- Foot pad for a wooden folding chair; it keeps the leg off the floor.
- Datum: floor level, on the pad's upright axis.
- The leg ends in a level beech face 16 mm above the floor, about 25 × 22 mm, centred on the axis. There is at least 25 mm of solid wood above it.
- Load: 584 N downward when the sitter leans back. The chair is also dragged across studio floors, which must not be scratched.
- Nothing beside the pad limits its width.
- Quantity: 20,000 a year, at low cost.

At 20,000 a year, a one-piece moulding in black PA6 suits the price and gives a smooth foot. It is a dome, 15 mm across where it meets the wood and 30 mm across at the floor. The top stays inside the leg's 22 mm width, and the wide rim spreads the load: 584 N on a 30/25 mm ring is 2.7 MPa.

The dome is cored from below to keep the walls thin: 2.5 mm at the rim, growing to 3.2 mm where the dome joins the top. The rim has 2° of draft inside and out, so the core pulls straight down.

One countersunk 4 mm wood screw holds the pad, through a 4.5 mm hole in a 3.5 mm thick top. The screw's seat is 12.5 mm above the floor, so the steel head can't touch it.

The part in CadQuery (millimetres):

```python
"""Glide. A dome on a rim, cored from below round its countersunk screw."""

from math import radians, tan
import cadquery as cq

GLIDE_D = 30
GLIDE_H = 16
GLIDE_RIM = 4
GLIDE_TOP = 15
GLIDE_SCREW_Z = 12.5
WALL = 2.5
DRAFT = 1
WOOD_SCREW_D = 4
SCREW_HOLE = 4.5

r, top, hole, lean = GLIDE_D / 2, GLIDE_TOP / 2, SCREW_HOLE / 2, GLIDE_RIM * tan(radians(2 * DRAFT))
glide = (
    cq.Workplane("XZ")
    .moveTo(r - WALL - lean, GLIDE_RIM)
    .lineTo(r - WALL, 0)
    .lineTo(r, 0)
    .lineTo(r - lean, GLIDE_RIM)
    .radiusArc((top, GLIDE_H), -r)
    .lineTo(hole, GLIDE_H)
    .lineTo(hole + 0.05, GLIDE_SCREW_Z + WOOD_SCREW_D - hole - 0.05)
    .lineTo(WOOD_SCREW_D, GLIDE_SCREW_Z)
    .lineTo(top - 0.5, GLIDE_SCREW_Z)
    .radiusArc((r - WALL - lean, GLIDE_RIM), r - WALL)
    .close()
    .revolve(360, (0, 0, 0), (0, 1, 0))
)

result = glide
```
